When a lathe loader hands a part to the chuck, something must press it flat against the chuck's face while the fingers let go. Three spring plungers in the gripper do the pushing. This piece joins their ends and touches the part.

The plungers are 10 mm across with M5 threads, at radius 78 and at 60, 180 and 300 degrees. Each pushes with 22 to 41 N over 10 mm of stroke. Their ends stand 10 mm behind the fingertips, and 15 mm thick rings must still be gripped.

The fingers, 24 mm wide, work at 0, 120 and 240 degrees. Parts are 260 to 300 mm across, some of them rings with walls of only 20 mm. A grease nipple on the axis behind must stay in reach of a grease gun. Coolant and chips everywhere. 240 a year.

A full disc would hit the fingers, so the piece is a flat star with three arms, each midway between two fingers. The arms reach radius 150, the edge of the largest part, so even a thin ring rests on all three.

It is cut from 5 mm S235 plate. That puts its face 5 mm behind the fingertips at rest and 15 mm when pressed in, which leaves a 15 mm ring fully between the fingers.

The arms are 30 mm wide. If a part touches only a tip, all three springs press there: 123 N, 72 mm beyond the plunger. At the countersunk hole that is 8.9 N m over 88 mm³, or 101 N/mm², and the tip bends about 0.25 mm.

A hub of 90 mm joins the arms with 8 mm fillets. Its 56 mm hole lets the grease gun through. The M5 screws are countersunk, so nothing stands proud of the face that meets the part.

The part in CadQuery (millimetres):

```python
"""Pusher. z runs along the gripper's axis toward the part, from 165 behind the fingertips: the plungers end at z = 155."""

import math
import cadquery as cq

PUSHER = (150, 30, 45, 28)
PUSHER_Z = (155, 160)
PLUNGER_R = 78
CLEAR = {3: 3.4, 4: 4.5, 5: 5.5, 6: 6.6, 8: 9, 10: 11, 12: 13.5, 16: 17.5, 20: 22}


def span(ends):
    return ends[1] - ends[0]


def countersink(body, m):
    """Countersunk screw holes at the points on the body's stack."""
    return body.cskHole(CLEAR[m], 2 * (1.12 * m + 0.05), 90)


reach, arm, outside, inside = PUSHER
base = cq.Workplane("XY", origin=(0, 0, PUSHER_Z[0]))
finger = base.center(reach / 2, 0).slot2D(reach, arm).extrude(span(PUSHER_Z))

pusher = base.circle(outside).extrude(span(PUSHER_Z))
for angle in (0, 120, 240):
    pusher = pusher.union(finger.rotate((0, 0, 0), (0, 0, 1), angle))

# The corners where the arms leave the ring
pusher = (
    pusher.edges("|Z")
    .filter(lambda e: math.hypot(e.Center().x, e.Center().y) < outside + 1)
    .fillet(8)
    .rotate((0, 0, 0), (0, 0, 1), 60)
)

top = cq.Workplane("XY", origin=(0, 0, PUSHER_Z[1]))
pusher = pusher.copyWorkplane(top).hole(2 * inside)
pusher = countersink(pusher.copyWorkplane(top).polarArray(PLUNGER_R, 60, 360, 3), 5)

result = pusher
```
